A micro servo's third reduction needs its large wheel. It is fixed on the lower end of a hardened pinion, whose seat is 3.03 mm over the tips of nine turned-down teeth. The seat's length will follow your thickness.

It is driven at 6.3 mm centres by a 9-tooth steel pinion of module 0.3, 20 degrees, shift +0.55 and tip diameter 3.57. With your wheel's underside as datum, that pinion's teeth run from −0.45 to 1.6 mm. Another gear passes overhead at 1.7, and the housing wall stands at 5.33 radius.

At stall the tooth force is 19 N along the line of action. Speed is 306 rpm, greased. The yearly need is 20,000.

Centres of 6.3 mm and a 9-tooth mate leave 2 x 6.3 / 0.3 − 9 = 33 teeth. A shift of −0.55 balances the pinion's and keeps the centres standard. The tips come to 10.17 across, 0.25 from the housing wall.

I make the face 1.5 thick, which leaves 0.2 under the gear above. Flank pressure is then 0.418 x √(19 x 206,000 / (1.5 x 0.363)) = 1,120 MPa at stall. Brass would still see about 900, too much for it. So the wheel is 42CrMo4 at 30 HRC, which can be turned, reamed and hobbed as sold and needs no hardening afterwards. I estimate that it bears about 1,230 MPa. Elsewhere on the flank the pressure comes close to that, so there is almost no margin and it must be tested.

The bore is 3.00, a 0.03 press on the pinion's teeth, which bite in and carry the torque. A 0.1 countersink on the upper face leads them in.

The part in FreeCAD (millimetres):

```python
"""Third wheel."""

import math
import FreeCAD as App
import Part
from FreeCAD import Vector


class Gear:
    def __init__(self, teeth, shift, addendum):  # shift and addendum in modules
        self.teeth = teeth
        self.shift = shift
        self.addendum = addendum


MODULE = 0.3
THIRD_WHEEL = Gear(33, -0.55, 1)
PRESSURE_ANGLE, BACKLASH = 20, 0.01  # each gear's teeth are thinned by half the play of a mesh
THIRD_FACE = 1.5
BREAK = 0.1
LARGE_SEAT = 3.0


def tip_d(gear):
    return MODULE * (gear.teeth + 2 * gear.addendum + 2 * gear.shift)


def root_d(gear):
    return MODULE * (gear.teeth - 2.5 + 2 * gear.shift)


def polar(r, angle):
    return Vector(r * math.cos(angle), r * math.sin(angle), 0)


def spline(points):
    curve = Part.BSplineCurve()
    curve.interpolate(points)
    return curve.toShape()


def gear_outline(gear):
    """Involute teeth, one of them on +X."""
    alpha = math.radians(PRESSURE_ANGLE)
    pitch_r, root, tip = MODULE * gear.teeth / 2, root_d(gear) / 2, tip_d(gear) / 2
    base = pitch_r * math.cos(alpha)
    thickness = MODULE * (math.pi / 2 + 2 * gear.shift * math.tan(alpha)) - BACKLASH
    involute = lambda a: math.tan(a) - a
    half = lambda r: thickness / (2 * pitch_r) + involute(alpha) - involute(math.acos(min(base / r, 1)))
    foot = root + MODULE / 4  # where the rounded root begins
    start = max(base, foot)
    radii = [start + (tip - start) * (k / 4) ** 1.5 for k in range(5)]
    step = 2 * math.pi / gear.teeth
    edges = []
    for a in (k * step for k in range(gear.teeth)):
        if foot < base:
            edges.append(Part.LineSegment(polar(foot, a - half(base)), polar(base, a - half(base))).toShape())
        edges.append(spline([polar(r, a - half(r)) for r in radii]))
        edges.append(Part.Arc(polar(tip, a - half(tip)), polar(tip, a), polar(tip, a + half(tip))).toShape())
        edges.append(spline([polar(r, a + half(r)) for r in reversed(radii)]))
        if foot < base:
            edges.append(Part.LineSegment(polar(base, a + half(base)), polar(foot, a + half(base))).toShape())
        edges.append(
            Part.Arc(
                polar(foot, a + half(start)), polar(root, a + step / 2), polar(foot, a + step - half(start))
            ).toShape()
        )
    return Part.Face(Part.Wire(edges))


gear = THIRD_WHEEL
face = THIRD_FACE
bore = LARGE_SEAT

part = gear_outline(gear).extrude(Vector(0, 0, face))
part = part.cut(Part.makeCylinder(bore / 2, face))
part = part.cut(Part.makeCone(bore / 2, bore / 2 + BREAK, BREAK, Vector(0, 0, face - BREAK)))

result = part
Part.show(result)
```
